A satellite receiver with a compass stands on top of our drone's body and needs a weatherproof cover. It must let radio signals through and leave the compass undisturbed.

Datum: the centre of the body's top sheet, upper face, z up. The receiver is 27 mm across, from z = 15 to 22, with an 18 mm square antenna on it up to z = 28. It stands on two spacers, 4 mm across, at x = ±9, y = 0. Its lead comes up through a grommet 13 mm across at the centre.

The cover is fixed from inside the body by three 2.2 mm tapping screws, 6.5 long, through the 1 mm sheet. They lie on a 17 mm radius at 90°, 210° and 330°. A foam ring, 2 mm thick, lies outside the screws and seals best squeezed to 1.35 mm. Nothing else stands within 35 mm of the centre. We build 200 a year.

Signals and compass rule out metal, and 200 a year don't carry a mould. Powder-printed PA12 does both jobs, and the open underside lets the powder out.

It is a cup 42 mm across and 34 high with 1.5 mm walls and a 3 mm radius round the top. Inside, the roof is at 32.1 mm, 4 mm above the antenna. A shallow recess, 18 mm across, marks the top.

The rim stops 1.35 mm above the sheet and spreads to 44 mm to press on the foam. Three collars, 4.4 mm across, reach down to the sheet. They take the screws' clamp, so the foam's squeeze depends on the part and not on whoever tightens it.

Each screw has a 5.5 mm boss that merges with the wall, with a 1.75 mm pilot hole. The screws end inside, so none pierces the outer surface.

The model, in OpenSCAD:

```openscad
// Antenna puck.

$fn = 96;

PILOT = 1.75;
BOSS_D = 5.5;
COVER_GASKET_SET = 1.35;
STOP_COLLAR = 4.4;  // round each screw, inside the foam ring: it takes the screw's clamp and sets the foam's squeeze
PUCK_D = 42;
PUCK_H = 34;
PUCK_WALL = 1.5;
PUCK_EDGE_R = 3;
PUCK_FOOT = [44, 1];  // diameter, height
PUCK_RECESS = [18, 0.4];  // diameter, depth
PUCK_SCREW_R = 17;
PUCK_SCREWS = [for (a = [90, 210, 330]) PUCK_SCREW_R * [cos(a), sin(a)]];
eps = 0.01;

// A cylinder with its top edge rounded.
module rounded_puck(d, h, r) {
    rotate_extrude()
        hull() {
            square([d / 2, h - r]);
            square([d / 2 - r, h]);
            translate([d / 2 - r, h - r]) circle(r);
        }
}

module shell() {
    difference() {
        translate([0, 0, COVER_GASKET_SET]) {
            rounded_puck(PUCK_D, PUCK_H - COVER_GASKET_SET, PUCK_EDGE_R);
            cylinder(d = PUCK_FOOT[0], h = PUCK_FOOT[1]);
        }
        cylinder(d = PUCK_D - 2 * PUCK_WALL, h = PUCK_H - PUCK_EDGE_R);
        cylinder(d = PUCK_D - 2 * PUCK_EDGE_R - 2, h = PUCK_H - PUCK_WALL - PUCK_RECESS[1]);
        translate([0, 0, PUCK_H - PUCK_RECESS[1]])
            cylinder(d = PUCK_RECESS[0], h = PUCK_RECESS[1] + eps);
    }
}

difference() {
    union() {
        shell();
        for (p = PUCK_SCREWS)
            translate(p) {
                translate([0, 0, COVER_GASKET_SET]) cylinder(d = BOSS_D, h = 6);
                cylinder(d = STOP_COLLAR, h = COVER_GASKET_SET + eps);
            }
    }
    for (p = PUCK_SCREWS)
        translate([p[0], p[1], -eps]) cylinder(d = PILOT, h = 8 + eps);
}
```
